A robotic mower's electronics sit in a tub under a lid, and this part keeps hose water (IP45) out of the joint. The tub's tongue follows an outline that is symmetric about the centre line, with corners at x −50, y 86; 104, 86; 120, 94; 252, 94; and 318, 73 mm, rounded by 8, 10, 14, 30 and 14 mm. The lid's groove faces down and runs from 0.6 mm outside that outline to 3.4 mm inside it, with 1 mm radii at its roof; when shut, the tongue, 2.5 mm wide at its top, stands 2.4 mm below that roof. The part stays in the groove whenever the lid is lifted or lowered, and 30,000 are needed a year.

The joint is over a metre long and gets opened for service, so the seal has to recover after years of squeeze. Silicone does that, and pressing it as one closed ring avoids a glued joint.

The section is 3 mm high. Closing to 2.4 mm squeezes it by 20%. It is also 3 mm wide in a 4 mm groove, because rubber needs somewhere to go: its section of about 8.3 mm² fits into the 9.2 mm² left above the tongue. The edges are rounded by 0.9 mm to lie in the groove's rounded roof.

A loose ring would fall out of a groove that faces down. Sixteen round nubs, 4.4 mm across and about 65 mm apart, are wider than the groove and grip its sides. They are only 1.6 mm high and stop short of both sealing faces, so the tongue meets an even surface all round.

The model, in CadQuery:

```python
"""Lid seal."""

import math
import cadquery as cq

WALL = 2.8
REAR_X, SIDE_Y = -50, 86
TUB = [(REAR_X, SIDE_Y, 8), (104, SIDE_Y, 10), (120, 94, 14), (252, 94, 30), (318, 73, 14)]
SEAL_H = 3
SEAL_NUBS = 16
NUB_D = 4.4


def both(half):
    """A whole outline from its left half, which runs from one end to the other."""
    return half + [(x, -y, r) for x, y, r in half[::-1]]


def contour(corners, grow=0):
    """The closed wire through clockwise corners (x, y, radius), set outward by grow."""
    spots = [cq.Vector(x, y) for x, y, _ in corners]
    path = cq.Workplane("XY")
    for k, spot in enumerate(spots):
        into = (spot - spots[k - 1]).normalized()
        out = (spots[(k + 1) % len(spots)] - spot).normalized()
        tip = spot + cq.Vector(-into.y - out.y, into.x + out.x) * (grow / (1 + into.dot(out)))
        r = corners[k][2] - grow * math.copysign(1, into.cross(out).z)
        half = math.acos(into.dot(out)) / 2
        start = tip - into * (r * math.tan(half))
        middle = tip + (out - into).normalized() * (r / math.cos(half) - r)
        end = tip + out * (r * math.tan(half))
        path = path.lineTo(start.x, start.y) if k else path.moveTo(start.x, start.y)
        path = path.threePointArc((middle.x, middle.y), (end.x, end.y))
    return path.close()


seal = (
    contour(both(TUB), 0.1)
    .extrude(SEAL_H)
    .cut(contour(both(TUB), -WALL - 0.1).extrude(SEAL_H))
    .faces("|Z")
    .edges()
    .fillet(0.9)
)

middle = contour(both(TUB), -WALL / 2).val()
spots = [middle.positionAt((k + 0.5) / SEAL_NUBS) for k in range(SEAL_NUBS)]
nubs = (
    cq.Workplane("XY", origin=(0, 0, 1))
    .pushPoints([(p.x, p.y) for p in spots])
    .circle(NUB_D / 2)
    .extrude(SEAL_H - 0.4 - 1)
)

result = seal.union(nubs)
```
